Two equal uprights, 70 mm apart, hold a tablet's back plate above a delivery robot's cargo deck. Design one; we need 400 a year.

Zero is the top of the mast's foot plate, on the upright's axis. The foot plate is aluminium and has a 22 mm cable hole on that axis. The back plate's underside crosses the axis at 379 mm, tilted 47° from level and rising toward the rear. Both joints are welded. A flat cable, 8 × 0.5 mm, has to run up one of the two out of sight, with room for a fold of slack, and come out through an 18 mm hole in the back plate, over the upright's bore.

Someone may push the screen rearward with 200 N, 382 mm up and 100 mm to one side of the pair's middle. Keep the upright within 40 mm square.

The hidden cable calls for a tube, and the welded ends for flat sides, so this is square 6063-T6 tube, 30 × 30 × 2 mm. Its 26 mm inside leaves room for the folded cable and covers the foot's 22 mm hole.

Two posts share 200 × 382 = 76 N m. With about 1,890 mm³ of section modulus each, that is about 20 MPa at the foot weld, which leaves room for the softened metal there. The off-centre push twists the pair with 20 N m. The closed section takes its half with about 3 MPa of shear.

The lower end is sawn square. The upper is mitred at 47°, so the back plate lies flat on all four walls; the post is 363 mm long at the front and 395 mm at the rear. Sawing to length and angle is nearly all the work. A 12 mm cross hole goes through both sides at 358 mm. The cable passes it on the way to the back plate and shows there, so as drawn the post doesn't keep it out of sight. Nothing here uses the hole: it must be left out.

The part in build123d (millimetres):

```python
"""Post."""

from build123d import *

DECK_Z = 320
ALU_T = 2
PILLAR_H = 53
PLATE_T = 5
PLATE_Z = DECK_Z + PILLAR_H
MAST_TOP = 765
TILT = 47
FOOT_T = 8
POST_W = 30
POST_HOLE = 12
POST_HOLE_Z = 744
POST_Z = PLATE_Z + PLATE_T + FOOT_T

with BuildPart() as post:
    with BuildSketch():
        RectangleRounded(POST_W, POST_W, ALU_T + 0.5)
        RectangleRounded(POST_W - 2 * ALU_T, POST_W - 2 * ALU_T, 0.5, mode=Mode.SUBTRACT)
    extrude(amount=MAST_TOP - POST_Z + POST_W)
    split(bisect_by=Plane(Location((0, 0, MAST_TOP - POST_Z), (TILT, 0, 0))), keep=Keep.BOTTOM)
    with Locations(Location((0, 0, POST_HOLE_Z - POST_Z), (0, 90, 0))):
        Hole(POST_HOLE / 2)

result = post.part
```
